Twenty micro-chains a year, each of three identical links, makes 60 links. A gas bubble pushes the chain about on a flat floor under deionised water.

Links couple nose to tail. One must drop into the next from above, either way up, when placed within 5 µm. The joint then has to carry push and pull, bend at least 10° each way, and hold the chain straight when pushed shut.

The rear link's free end takes the bubble. It is 45 µm high and 55 µm across at its widest, which is 17.5 µm above the floor. It pushes with 65 nN, ahead or to the side, and must not wander in its seat.

Three coupled links, pulled out, may measure 0.7 mm at most. They must sink, and a bubble beneath them must be visible. Outside suppliers can hold 1 µm.

One flat plate with a dovetail socket behind and a tail ahead couples to its own copy and works either way up. It is two-photon printed in clear resin, which sinks and can be seen through. Printed flat, its flanks stand upright without supports.

The socket's mouth is 58 µm, so the 55 µm bubble can enter. Inside, the bubble settles in a corner against floor and flank. At 50 µm thick, the plate meets the bubble's widest line on an upright wall.

The tail widens from 40 to 82 µm over 47 µm, with 9 µm of gap a side. That gap and 2 µm lead-ins on both faces take up the placing error, while the rounded tail still catches by 7.7 µm a side. Drawn out 14 µm, the joint swings about 12°. Shut, the shoulders meet the prongs squarely.

The body is 165 by 145 µm, so three pulled links measure 582 µm.

The part in OpenSCAD (millimetres):

```openscad
// Link. A flat plate with a socket behind and a tail ahead. Origin: the middle of the mouth, on the underside.

$fn = 96;

UM = 0.001;

// Sizes in UM
BODY_LENGTH = 165;
BODY_WIDTH = 145;
THICKNESS = 50;
CORNER_RADIUS = 4;
ROOT_RADIUS = 2;
LEAD_IN = 2;  // on both faces, so that a tail sinks into a socket either way up
DOVETAIL_LENGTH = 47;
TAIL_NECK = 40;
TAIL_TIP = 82;
SIDE_GAP = 9;

// The +y corners, neck then tip, of a dovetail that widens from x = start, with a gap on each side.
// Each corner is [x, y, radius].
function dovetail(start, gap, neck_radius, tip_radius) = [
    [start, TAIL_NECK / 2 + gap, neck_radius],
    [start + DOVETAIL_LENGTH, TAIL_TIP / 2 + gap, tip_radius]
];

tail = dovetail(BODY_LENGTH, 0, ROOT_RADIUS, CORNER_RADIUS);
socket = dovetail(0, SIDE_GAP, CORNER_RADIUS, ROOT_RADIUS);

// The +y half of the plan, counterclockwise from the tail's tip to the socket's floor
half_plan = [
    tail[1],
    tail[0],
    [BODY_LENGTH, BODY_WIDTH / 2, CORNER_RADIUS],
    [0, BODY_WIDTH / 2, CORNER_RADIUS],
    socket[0],
    socket[1]
];
plan = concat(
    half_plan,
    [for (i = [len(half_plan) - 1 : -1 : 0])
        [half_plan[i][0], -half_plan[i][1], half_plan[i][2]]]
);

function xy(p) = [p[0], p[1]];
function unit(v) = v / norm(v);

// The arc that rounds corner p between corners a and b, moved into the material by inset.
function corner_arc(a, p, b, inset) =
    let (
        u = unit(xy(p) - xy(a)),
        v = unit(xy(b) - xy(p)),
        r = p[2],
        turn = atan2(cross(u, v), u * v),
        side = sign(turn),  // 1 for an outer corner, -1 for an inner one
        centre = xy(p) - u * r * tan(abs(turn) / 2) + side * r * [-u[1], u[0]],
        first = atan2(u[1], u[0]) - side * 90,
        steps = ceil($fn * abs(turn) / 360)
    )
    [for (k = [0 : steps])
        let (angle = first + turn * k / steps)
        centre + (r - side * inset) * [cos(angle), sin(angle)]];

function outline(corners, inset) =
    let (n = len(corners))
    [for (i = [0 : n - 1])
        each corner_arc(corners[(i + n - 1) % n], corners[i], corners[(i + 1) % n], inset)];

// A plate with rounded corners and a chamfer around both faces.
module chamfered_plate(corners, thickness, chamfer) {
    layers = [
        [0, chamfer],
        [chamfer, 0],
        [thickness - chamfer, 0],
        [thickness, chamfer]
    ];  // [z, inset]
    n = len(outline(corners, 0));
    top = (len(layers) - 1) * n;

    polyhedron(
        points = [for (layer = layers)
            for (p = outline(corners, layer[1])) [p[0], p[1], layer[0]]],
        faces = concat(
            [[for (i = [0 : n - 1]) i]],
            [for (j = [0 : len(layers) - 2])
                for (i = [0 : n - 1])
                    let (k = (i + 1) % n)
                    [j * n + i, (j + 1) * n + i, (j + 1) * n + k, j * n + k]],
            [[for (i = [n - 1 : -1 : 0]) top + i]]
        ),
        convexity = 6
    );
}

scale(UM)
    chamfered_plate(plan, THICKNESS, LEAD_IN);
```
